- Fixed lower plate of a vibration mount for a drone's flight controller.
- Datum: the hub centre.
- Below: four nylon spacers with M3 studs at (±22.5, ±22.5), each closed with a nut on top.
- Above: four silicone ball dampers, which button into 6 mm holes at (±44, ±28.5). Their necks suit a plate 1.6 mm thick, and their lips are 9.4 mm across.
- The dampers carry a tray and a controller of up to 80 g. In a 3 g landing that is about 3 N in all.
- It must stay light and must not short wiring that touches it.
- Outdoors. 3,000 a year.

The damper necks fix the thickness, so I rout the plate from 1.6 mm FR4. It insulates, and the load is only about 3 N.

The four dampers sit outside the spacers, so the plate reaches out to them with rounded ears, 100 x 69 mm overall. Each ear has a 6 mm radius round the 6 mm hole. That leaves a 3 mm ring, wider than the damper's lip, for the rubber to grip.

Between the ears, each end curves in to 35 mm from the centre, tangent to both ears. Small bosses of 3.5 mm radius keep material round the M3 holes, which would otherwise break through the long edges at y = ±23.

Four windows remove weight from the middle and leave diagonal webs between the spacer points. Their 1.5 mm corner radii suit the cutter.

CAD program (build123d, mm):

```python
"""Tray base."""

from math import atan2, cos, degrees, radians, sin
from build123d import *

TRAY_T = 1.6
M3_HOLE = 3.2
CORNER_R = 1.5  # inside corners that the router leaves
BOARD_PITCH = 45  # the 45 x 45 M3 pattern of flight boards
TRAY_W = 46
BASE_EAR_AT, BASE_EAR_R = (44, 28.5), 6
BASE_WAIST_X, BASE_BOSS_R = 35, 3.5
BASE_SIDE_WINDOW = [(0, 2.5), (11, 18), (-11, 18)]
BASE_END_WINDOW = [(5, 0), (17, -16), (28, -16), (28, 16), (17, 16)]
DAMPER_HOLE = 6
QUADRANTS = [(1, 1), (-1, 1), (-1, -1), (1, -1)]


def four(x, y):
    """A point and its mirror images in X and Y."""
    return [(sx * x, sy * y) for sx, sy in QUADRANTS]


def along(origin, angle, ahead, left=0):
    """The point so far ahead of and to the left of origin, looking along angle."""
    c, s = cos(radians(angle)), sin(radians(angle))
    return origin[0] + ahead * c - left * s, origin[1] + ahead * s + left * c


def rounded(corners):
    """A face through corners (x, y, radius), given anticlockwise."""
    with BuildSketch() as face:
        Polygon(*[c[:2] for c in corners], align=None)
        for x, y, radius in corners:
            if radius:
                fillet(face.vertices().sort_by_distance((x, y, 0))[0], radius)
    return face.sketch


def window(points, radius):
    """A routed opening with one radius in all corners."""
    return rounded([(x, y, radius) for x, y in points])


BOARD_HOLES = four(BOARD_PITCH / 2, BOARD_PITCH / 2)

ear_x, ear_y = BASE_EAR_AT
out = ear_x - BASE_WAIST_X
waist_r = (out**2 + ear_y**2 - BASE_EAR_R**2) / (2 * (out + BASE_EAR_R))  # tangent to both ears
ear_start = along(BASE_EAR_AT, degrees(atan2(-ear_y, waist_r - out)), BASE_EAR_R)
ear_end = along(BASE_EAR_AT, 135, BASE_EAR_R)
root = (ear_end[0] - ear_end[1] + TRAY_W / 2, TRAY_W / 2)
openings = [window(points, CORNER_R) for points in (BASE_SIDE_WINDOW, BASE_END_WINDOW)]
with BuildPart() as base:
    with BuildSketch() as outline:
        with BuildLine():
            RadiusArc((ear_start[0], -ear_start[1]), ear_start, waist_r)
            for sy in (1, -1):
                ThreePointArc(*[(x, sy * y) for x, y in (ear_start, along(BASE_EAR_AT, 45, BASE_EAR_R), ear_end)])
                Polyline(*[(x, sy * y) for x, y in (ear_end, root, (0, TRAY_W / 2))])
            mirror(about=Plane.YZ)
        make_face()
        with Locations(*BOARD_HOLES):
            Circle(BASE_BOSS_R)
        fillet([v for v in outline.vertices() if abs(abs(v.Y) - TRAY_W / 2) < 1e-4 and abs(v.X) > 1], CORNER_R)
        with PolarLocations(0, 2):
            for opening in openings:
                add(opening, mode=Mode.SUBTRACT)
    extrude(amount=TRAY_T)
    with Locations(*four(*BASE_EAR_AT)):
        Hole(DAMPER_HOLE / 2)
    with Locations(*BOARD_HOLES):
        Hole(M3_HOLE / 2)

result = base.part
```
